A forearm band must slide along a strut while the elbow of a wearable arm support bends. This small piece carries the band in a straight slot, 6.5 mm wide, in the 4 mm thick strut, over 56 mm of travel. On the band's side an M4 screw, 8 mm long, clamps 2.8 mm of washers and webbing to it; the washer next to the strut is 9 mm across. The upper arm takes the lift, so allow only 50 N of sideways pull here. It moves with every bend of the elbow, among sweat and dust, and 300 are used each year.

The runner has to stay loose in the slot while its screw is tight. I turn it from stainless steel 1.4404 and leave it bare. Free-cutting steel takes a small thread more easily, but it does not suit the sweat: blackening hardly stops rust, and sliding rubs it off, so the runner would rust, drag in the slot and stain sleeves. The stainless thread is tapped more slowly, which matters little for 300 a year.

The stem is 6.3 mm in diameter, 0.2 mm less than the slot, so it slides without rattling much. It is 4.3 mm long, 0.3 mm more than the strut's thickness. The washer therefore clamps against the stem's end and never grips the strut.

An 11 mm head, 2 mm thick, keeps the runner from pulling through, and its rounded rim is kind to sleeves. The M4 bore runs right through. Of the screw's 8 mm, 5.2 mm enter the 6.3 mm long piece, so its tip stays inside. But stem and head are both round, so on their own they would turn with the screw. A screwdriver slot across the head's face therefore holds the runner while the screw is tightened. It is 1.4 mm wide and 1 mm deep, for a blade of 1.2 × 8 mm, which reaches 2 mm past the 4 mm bore on each side. Tumbling rounds its edges, for the sleeves' sake. The screw's tip still ends 6.3 − 1 − 5.2 = 0.1 mm short of this slot's floor. Should the webbing squeeze by 0.4 mm, the tip stands 0.3 mm into the slot and leaves the blade 0.7 mm. A pull of 50 N presses the side of the strut's slot with only 50 / (6.3 × 4) = 2 MPa.

CAD program (FreeCAD, mm):

```python
"""Band runner. Carries the forearm band along the strut's slot, since the hinge lies in front of the wearer's elbow.
Stainless steel 1.4404, left bare: sliding would rub a finish off."""

import FreeCAD as App
import Part
from FreeCAD import Vector

STRUT_T = 4
STRUT_SLOT_W = 6.5
DRIVER_SLOT_W, DRIVER_SLOT_DEEP = 1.4, 1  # for a screwdriver's blade of 1.2 x 8


def half_section(corners):
    """A turned piece's section, from corners (radius, z)."""
    points = [Vector(r, 0, z) for r, z in corners]
    return Part.Face(Part.makePolygon(points + points[:1]))


RUNNER_R, RUNNER_L = STRUT_SLOT_W / 2 - 0.1, STRUT_T + 0.3
BAND_RUNNER = [(2, 0), (RUNNER_R, 0), (RUNNER_R, RUNNER_L), (5.5, RUNNER_L), (5.5, RUNNER_L + 2), (2, RUNNER_L + 2)]

piece = half_section(BAND_RUNNER).revolve(Vector(0, 0, 0), Vector(0, 0, 1), 360)
rim = [
    e
    for e in piece.Edges
    if isinstance(e.Curve, Part.Circle)
    and abs(e.Curve.Radius - 5.5) < 1e-4
    and abs(e.Curve.Center.z - (RUNNER_L + 2)) < 1e-4
]
piece = piece.makeFillet(1, rim)

# holds the runner while its screw is tightened; tumbling rounds the edges
driver_slot = Part.makeBox(
    12, DRIVER_SLOT_W, 2 * DRIVER_SLOT_DEEP, Vector(-6, -DRIVER_SLOT_W / 2, RUNNER_L + 2 - DRIVER_SLOT_DEEP)
)
piece = piece.cut(driver_slot)

result = piece
Part.show(result)
```
